- The tank feeds a mist disc in a toy's head and must hold at least 7 ml.
- Datum: the disc's axis on the joint with the lid; x forward, z up, tank behind x = 0.
- Lid, ABS: 26 mm wide, from z = -18.5 to 42.5, joined watertight. Its locating rim, 23.2 × 45.9 mm and 1.2 mm deep, spans z = -4.7 to 41.2. A disc seat 22.5 mm across stands on its front, round the axis; the joining tool cannot press there.
- Head: leaves 26.1 mm of width and 10.1 mm of depth. Its crown is at z = 45, with an 8.5 mm hole at x = -5.
- Filler plug: soft stem, 6.1 mm, pushed in at the crown.
- Wick spring: on the axis, 3.7 mm inside, pressing on the rear wall.
- No water may run into the head.
- Number: 100,000 a year.

The lid is ABS, so the tank is too, and the two are welded; glue would need time to set. The tub is injection moulded with 1.3 mm walls. Once the weld's ridge has melted, it measures 23.2 × 45.9 × 8.3 mm inside, which leaves about 8.5 ml after the lid's fittings.

The weld needs pressure all along the seam, but the disc seat reaches down to z = -11.3, below the tub's floor. A flange therefore carries the seam on down to z = -13.6, clear of the seat. A ridge 0.9 mm wide at the root and 0.4 mm high runs round the joint and melts first.

The filler neck is 8.2 mm outside and 5.6 mm inside, so it squeezes the plug's stem. It rises right to the crown, so spilt water meets only a 0.15 mm gap round it instead of an open hole into the head. Water would still creep through that gap, which is too fine to fill surely with sealant. The neck's top edge is therefore chamfered by 0.6 mm: this widens the gap to a groove of 0.75 mm at the crown, and leaves 0.7 mm of the neck's wall there. Once the head is screwed together, the groove is filled all round with neutral-curing silicone sealant, wiped flush and left to set before the plug goes in. The joint of the head's halves also crosses the crown, so it gets a thread of the same sealant there before they are closed. A slide forms the neck. A 3.2 mm peg on the rear wall centres the wick's spring.

The part in CadQuery (millimetres):

```python
"""Water tank."""

import math
import cadquery as cq

DRAFT = 0.6
COVE = 0.5
CROWN_Z = 272
FILLER_X = 145
FILLER_D = 5.6
FILLER_NECK = 8.2
SEALANT_GROOVE = 0.6
NOZZLE = (150, 227)  # at the tank's mouth
TANK_DEEP = 10
TANK_W = 26
TANK_Z = (-6, 42.5)
TANK_WALL = 1.3
WELD_RIDGE, WELD_FLANGE = (0.9, 0.2, 0.4), -13.6  # the energy director (root, tip, height) runs round below the seat, where the horn reaches; it is drawn before it melts
WICK_SPRING_OUTER = 4.2


def oblong(width, height, r):
    return cq.Sketch().rect(width, height).vertices().fillet(r)


def lengthwise(low, x0, x1, draft=DRAFT, grow=0.0):
    """The tank's outline down to that low side, grown by an offset, from x0 to x1; it widens toward x1 by the draft."""

    def outline(offset):
        return oblong(TANK_W - 0.2 + 2 * offset, TANK_Z[1] - low + 2 * offset, 3 + offset)

    plane = cq.Workplane("YZ", origin=(x0, 0, (low + TANK_Z[1]) / 2))
    if not draft:
        return plane.placeSketch(outline(grow)).extrude(x1 - x0)
    end = outline(grow + (x1 - x0) * math.tan(math.radians(draft)))
    return plane.placeSketch(outline(grow), end.moved(cq.Location(cq.Vector(0, 0, x1 - x0)))).loft(ruled=True)


def tank_room():
    room = lengthwise(TANK_Z[0], TANK_WALL - TANK_DEEP, 1, grow=-TANK_WALL)
    return room.faces("<X").edges().fillet(COVE * TANK_WALL)


def weld_ridge():
    root, tip, high = WELD_RIDGE
    slope, middle = math.degrees(math.atan2((root - tip) / 2, high)), 0.1 - TANK_WALL / 2
    outside = lengthwise(WELD_FLANGE, -high, 0, -slope, middle + root / 2)
    return outside.cut(lengthwise(WELD_FLANGE, -high, 0, slope, middle - root / 2))


rim_x = -WELD_RIDGE[2]
tank = (
    lengthwise(TANK_Z[0], -TANK_DEEP, rim_x)
    .union(lengthwise(WELD_FLANGE, rim_x - TANK_WALL, rim_x, 0, 0.11))
    .union(weld_ridge())
    .cut(tank_room())
)

# seats the wick's spring
spring_seat = cq.Workplane("YZ", origin=(TANK_WALL - TANK_DEEP, 0, 0)).circle((WICK_SPRING_OUTER - 1) / 2).extrude(2)
tank = tank.union(spring_seat)

# the neck stands up to the crown
neck_top = cq.Workplane("XY", origin=(FILLER_X - NOZZLE[0], 0, CROWN_Z - NOZZLE[1]))
neck = (
    neck_top.circle(FILLER_NECK / 2)
    .extrude(-(CROWN_Z - NOZZLE[1] - TANK_Z[1] + 0.5))
    .faces(">Z")
    .edges()
    .chamfer(SEALANT_GROOVE)  # room for the sealant between neck and crown, which keeps spilt water out of the head
)
filler = cq.Workplane("XY", origin=(FILLER_X - NOZZLE[0], 0, CROWN_Z - NOZZLE[1])).circle(FILLER_D / 2).extrude(5, both=True)
tank = tank.union(neck).cut(filler)

result = tank
```
